A mower's light sheet hull, about 2 kg, is lowered over its deck and must find its own way onto a holder at each rear side, where one M5 screw from outside fixes it against knocks. The holder stands on the 2 mm steel deck plate; taking the deck's top as zero height, the screw axis is 47 mm up and 241 mm behind the mower's midpoint, and the hull side's inner face is 162.5 mm from the centre line. The hull comes off often, outdoors and in wet grass, there is no access to a loose nut behind the holder, and 40 are needed a year.

This is a small upright plate, laser-cut from 3 mm mild steel and welded to the deck along its inner side only, as a bead outside would stand in the hull's way. A 16 mm tenon, as deep as the deck is thick, sets its place in a slot.

Its outer face stands 0.3 mm inside the hull's side. To lead the sheet on, the top edge is bevelled at 20° from both faces down to 0.6 mm, and the top corners are rounded to 8 mm.

The screw needs a captive thread, so a 6.4 mm hole takes an M5 clinch nut. The hole is 15 mm below the top, which keeps the nut's seat about 7 mm clear of the bevel. The plate widens from 26 mm at the top to 36 mm at the deck, where a knock on the hull bends it most.

The model, in CadQuery:

```python
"""Rear tab, drawn flat: x is the distance behind the mower's midpoint, y the height above the ground, with the deck's top at 116."""

import math
import cadquery as cq

REAR_SCREW = (241, 163)
DECK_TOP = 116
DECK_T = 2
TAB_T = 3
TENON = 16
REAR_TAB_TOP, REAR_TAB_FLARE = [(REAR_SCREW[0] + k * 13, REAR_SCREW[1] + 15) for k in (1, -1)], 5
TAB_EDGE, TAB_BEVEL = 0.6, 20  # their top edges are bevelled, and lead the hull's sides on
CLINCH_HOLE = {3: 4.2, 4: 5.4, 5: 6.4}


def tab_blank(top, flare):
    """top: the ends of its top edge; flare: how much wider it is on each side at the deck."""
    tenon = cq.Workplane("XY", origin=((top[0][0] + top[1][0]) / 2, DECK_TOP, 0)).box(TENON, 2 * DECK_T, TAB_T)
    return (
        cq.Workplane("XY")
        .polyline([(top[1][0] - flare, DECK_TOP), (top[0][0] + flare, DECK_TOP), *top])
        .close()
        .extrude(TAB_T / 2, both=True)
        .edges("|Z")
        .edges(">Y")
        .fillet(8)
        .union(tenon)
    )


def hull_tab(top, flare):
    run = TAB_T / math.tan(math.radians(TAB_BEVEL))
    tab = tab_blank(top, flare)
    for side in (-1, 1):
        bevel = (
            cq.Workplane("YZ", origin=(top[0][0], top[0][1], 0))
            .polyline([(0, side * TAB_EDGE / 2), (-run, side * (TAB_EDGE / 2 + TAB_T)), (0, side * (TAB_EDGE / 2 + TAB_T))])
            .close()
            .extrude(80, both=True)
        )
        tab = tab.cut(bevel)
    return tab


result = (
    hull_tab(REAR_TAB_TOP, REAR_TAB_FLARE)
    .faces(">Z")
    .workplane(origin=(*REAR_SCREW, 0))
    .hole(CLINCH_HOLE[5])
)
```
